A robot's upper arm needs a straight link between two turned collars, one on the shoulder joint and one on the elbow joint. Measured from the stop in the first collar, the stop in the second lies at 276 mm; each collar has a seat of 86.06 mm bore, 16 mm deep, for a bonded joint with a 0.03 mm gap. Each also has radial holes for 3 mm pins, 3.5 mm from its stop, at 0°, 110° and 250°, and the two sets line up. The link carries up to 150 N m in bending or in twist, and three wires with their plugs run through it. It should bend little, as the hand is up to a metre away. Twenty are needed a year.

Stiffness for its mass calls for a thin tube as wide as the collars take: 86 mm outside, with a 3 mm wall. It weighs about 0.6 kg. Under 150 N m it twists by only 0.07° over its length, and bends with 150,000 / 15,700 = 10 MPa.

The pins settle the wall. If the glue let go, each of the three would press on the tube with 150 / 0.043 / 3 = 1.2 kN, which is 129 MPa on 3 × 3 mm. Half the wall would double that to 258 MPa, close to the yield of 6061-T6.

The stock is extruded tube, 2 mm oversize. Extruded tube isn't round enough for a 0.03 mm bond line, so the outside is skimmed against the tailstock, and the ends are faced to 276 mm with small chamfers. The pin holes are drilled to 3.1 mm in a jig, so that the pins fit tightly in the collars alone.

The model, in FreeCAD:

```python
"""Large tube."""

import math
import FreeCAD as App
import Part
from FreeCAD import Vector

LEAD_IN = 0.4  # chamfer on spigots, seats and bores
UPPER_ARM = 425  # axis to axis
BRANCH_X = 74.5
UPPER_TUBE = (86, 3)  # diameter, wall
COLLAR_PIN_D = 3
COLLAR_PIN_Z = 3.5
COLLAR_PINS = (0, 110, 250)
FAR_COLLAR_TURN = 180
TUBE_LENGTH = UPPER_ARM - 2 * BRANCH_X  # from seam to seam


def polar(r, angle, z=0.0):
    return Vector(r * math.cos(math.radians(angle)), r * math.sin(math.radians(angle)), z)


d, wall = UPPER_TUBE

piece = Part.makeCylinder(d / 2, TUBE_LENGTH).cut(Part.makeCylinder(d / 2 - wall, TUBE_LENGTH))
rims = [e for e in piece.Edges if isinstance(e.Curve, Part.Circle)]
piece = piece.makeChamfer(LEAD_IN, rims)

far_turn = App.Rotation(Vector(0, 1, 0), 180) * App.Rotation(Vector(0, 0, 1), FAR_COLLAR_TURN)
collar_places = (App.Placement(), App.Placement(Vector(0, 0, TUBE_LENGTH), far_turn))

holes = []
for end in collar_places:
    for a in COLLAR_PINS:
        at = end.multVec(polar(d / 2 + 0.3, a, COLLAR_PIN_Z))
        along = end.Rotation.multVec(polar(-1, a))
        holes.append(Part.makeCylinder((COLLAR_PIN_D + 0.1) / 2, wall + 1.3, at, along))

result = piece.cut(holes)
Part.show(result)
```
